Two upright 8 mm shafts turn in a 4 mm aluminium plate, one for a wavelength knob and one for a grating, and one bush design should serve both: 2,000 a year. Heights are from the plate's top, where each bush has a 12 mm reamed seat. On the knob shaft, a 12 mm head is pulled up against the bush's lower end by a 27 N spring, 4.5 mm below the datum. The spring surrounds the bush with a 15.6 mm bore. On it, from 7.5 to 9 mm, lies a friction washer that must not turn under about 50 N mm; its hole is 15.3 mm across with flats 12.2 mm apart. A cam turns on the washer, and a 16 mm recess in it, from 9 to 10 mm, takes the bush's top. On the grating shaft, a holder turns against the lower end and an arm lies at 9.5 mm. Side play matters, because 0.03 mm there is a nanometre on the scale. The knob shaft is therefore ground to 7.99 mm; the grating shaft is 7.95 mm, and its return spring holds it to one side of the bore.

A slow, greased shaft that must run without shake suits phosphor bronze. The part is turned, with seat, barrel and bore cut in one chucking so that they share an axis.

The seat is 12.03 mm, a press fit, and a 15 mm shoulder stops it on the plate. The lower end stands 0.5 mm below the plate, so the shaft's head rubs on bronze and not on aluminium. Its ring, 8.6 to 11.4 mm across, carries 27 / 44.5 = 0.6 MPa.

The barrel rises to 9.4 mm, which leaves the arm 0.1 mm of end play and gives the shaft over 13 mm of bearing. At 15 mm across it also centres the spring. Two flats, 12 mm apart, run down the top 4 mm and key the washer. The grating's bush doesn't need them, but one part is simpler to stock. For the knob shaft, the 8 mm bore is reamed again after pressing, since the press fit closes it.

The model, in FreeCAD:

```python
"""Bush."""

import FreeCAD as App
import Part
from FreeCAD import Vector

BOX_TOP = 80
PLATE_T = 4
PLATE_TOP = BOX_TOP + PLATE_T
SHAFT_D = 8
BUSH_SEAT = 12
BUSH_D = 15
BUSH_FLATS = 12
BUSH_FLAT_L = 4
BUSH_Z = 79.5
ARM_Z = 93.5
BUSH_LOW, BUSH_HIGH, BUSH_PRESS = BUSH_Z - PLATE_TOP, ARM_Z - 0.1 - PLATE_TOP, 0.03  # H7/s6


def turned(*profile):
    """A piece of revolution about z, from (diameter, z) corners."""
    points = [Vector(d / 2, 0, z) for d, z in profile]
    face = Part.Face(Part.makePolygon(points + points[:1]))
    return face.revolve(Vector(0, 0, 0), Vector(0, 0, 1), 360)


low, high, seat = BUSH_LOW, BUSH_HIGH, BUSH_SEAT + BUSH_PRESS
bush = turned((SHAFT_D + 0.6, low), (seat - 0.6, low), (seat, low + 0.3), (seat, 0), (BUSH_D, 0), (BUSH_D, high - 0.3), (BUSH_D - 0.6, high), (SHAFT_D, high), (SHAFT_D, low + 0.3))
for y in (-BUSH_FLATS / 2 - BUSH_D, BUSH_FLATS / 2):
    bush = bush.cut(Part.makeBox(BUSH_D, BUSH_D, BUSH_FLAT_L, Vector(-BUSH_D / 2, y, high - BUSH_FLAT_L)))

result = bush.removeSplitter()
Part.show(result)
```
